In a mains hand tool, a fan on the motor shaft must pull its air through the windings and not recirculate its own. This part divides the two spaces. Distances run forward along the shaft from the stator's front face.
- Stator: 60 mm across. Coil ends reach 11 mm forward, within 26.5 mm radius. Two screw heads, 7.6 mm across, lie 25.5 mm left and right of the shaft.
- Fan: 60 mm across; its blades start at 15 mm and take in air near the hub.
- Housing inside: 68.3 wide by 69.3 high, rounded square. Screw posts fill its corners, beyond 22.8 mm from both centre planes.
- Gear case: its rim arrives at 27 mm as the tool is closed. At the sides it lies 32.2 to 34.2 mm from the shaft.
- No fasteners within reach. Warm air, live windings alongside.
- 100,000 a year.

The gap between coil ends and fan is only 4 mm, so the divider is a flat plate 1.8 mm thick, from 12 to 13.8 mm. That leaves 1 mm to the coils and 1.2 mm to the blades. A 42 mm hole leads the air in near the fan's hub.

With no room for screws, the part is trapped between its neighbours. Two curved skirts stand on the stator's outer ring, outside the coils. They run over the top and bottom only, so they miss the screw heads at the sides. Two posts, 2 by 14 mm, reach forward to 27 mm, where the gear case's rim holds them down.

The outline clears the housing and its corner posts by about 0.35 mm, so it drops in freely and leaks little. PA6-GF30 V0 suits the warmth and the live windings. The mould parts at the plate, with the skirts in one half and the posts in the other, so it needs no slides.

The part in CadQuery (millimetres):

```python
"""Baffle. X runs forward along the shaft and Z up; the stator's front face is at x = -72."""

from math import cos, pi, radians, sin
import cadquery as cq

DRAFT = 0.7
LEAN = 0.03  # how steeply the outline leans in from the centre plane, to follow the housing
CASE_SCREWS = 54
BAFFLE_X, LIP_X = -60, -45
STACK_X = -72
COLLAR = (37.2, -37.7, 37.7, 3.5)
WALL = 2.8


def arch(half, bulge, n):
    """Half the plate's outline from top to bottom, leaning in from the centre plane."""
    points = []
    for k in range(13):
        c, s = cos(k * pi / 12), abs(sin(k * pi / 12))
        r = (abs(c) ** n + s ** n) ** (-1 / n)
        points.append((bulge * s * r, half * c * r * (1 - LEAN * s * r)))
    tangents = [(bulge * way * pi / 12, -half * LEAN * pi / 12) for way in (1, -1)]
    return points, tangents


def corner_posts(grow=0):
    """The posts in the housing's four corners that take the gear case's screws."""
    return (
        cq.Workplane("YZ", origin=(BAFFLE_X, 0, 0))
        .rarray(CASE_SCREWS + 8, CASE_SCREWS + 8, 2, 2)
        .rect(16 + 2 * grow, 16 + 2 * grow)
        .extrude(1.8)
        .edges("|X")
        .fillet(4 + grow)
    )


def skirt(radius, start, end, width):
    """A round-ended arc of wall that stands on the stator."""
    a, b, m, w = radians(start), radians(end), radians((start + end) / 2), width / 2

    def at(r, angle, along=0):
        return (r * cos(angle) - along * sin(angle), r * sin(angle) + along * cos(angle))

    return (
        cq.Workplane("YZ", origin=(BAFFLE_X, 0, 0))
        .moveTo(*at(radius + w, a))
        .threePointArc(at(radius + w, m), at(radius + w, b))
        .threePointArc(at(radius, b, w), at(radius - w, b))
        .threePointArc(at(radius - w, m), at(radius - w, a))
        .threePointArc(at(radius, a, -w), at(radius + w, a))
        .close()
        .extrude(STACK_X - BAFFLE_X, taper=DRAFT)
    )


half_width, bottom, top, n = COLLAR
inset = WALL + 0.6
points, tangents = arch(top - inset, half_width - inset, n)

baffle = (
    cq.Workplane("YZ", origin=(BAFFLE_X, 0, 0))
    .spline(points, tangents=tangents, parameters=list(range(13)), scale=False)
    .close()
    .extrude(1.8)
    .mirror("XZ", union=True)
)
opening = cq.Workplane("YZ", origin=(BAFFLE_X, 0, 0)).circle(21).extrude(1.8)
baffle = baffle.cut(opening).cut(corner_posts(0.5))

# skirts that stand on the stator
for angle in (50, 230):
    baffle = baffle.union(skirt(28.6, angle, angle + 80, 1.8))

# posts that the gear case holds down
posts = (
    cq.Workplane("YZ", origin=(BAFFLE_X + 1.8, 0, 0))
    .pushPoints([(-64.6 / 2, 0), (64.6 / 2, 0)])
    .rect(2, 14)
    .extrude(LIP_X - BAFFLE_X - 1.8, taper=DRAFT)
)

result = baffle.union(posts)
```
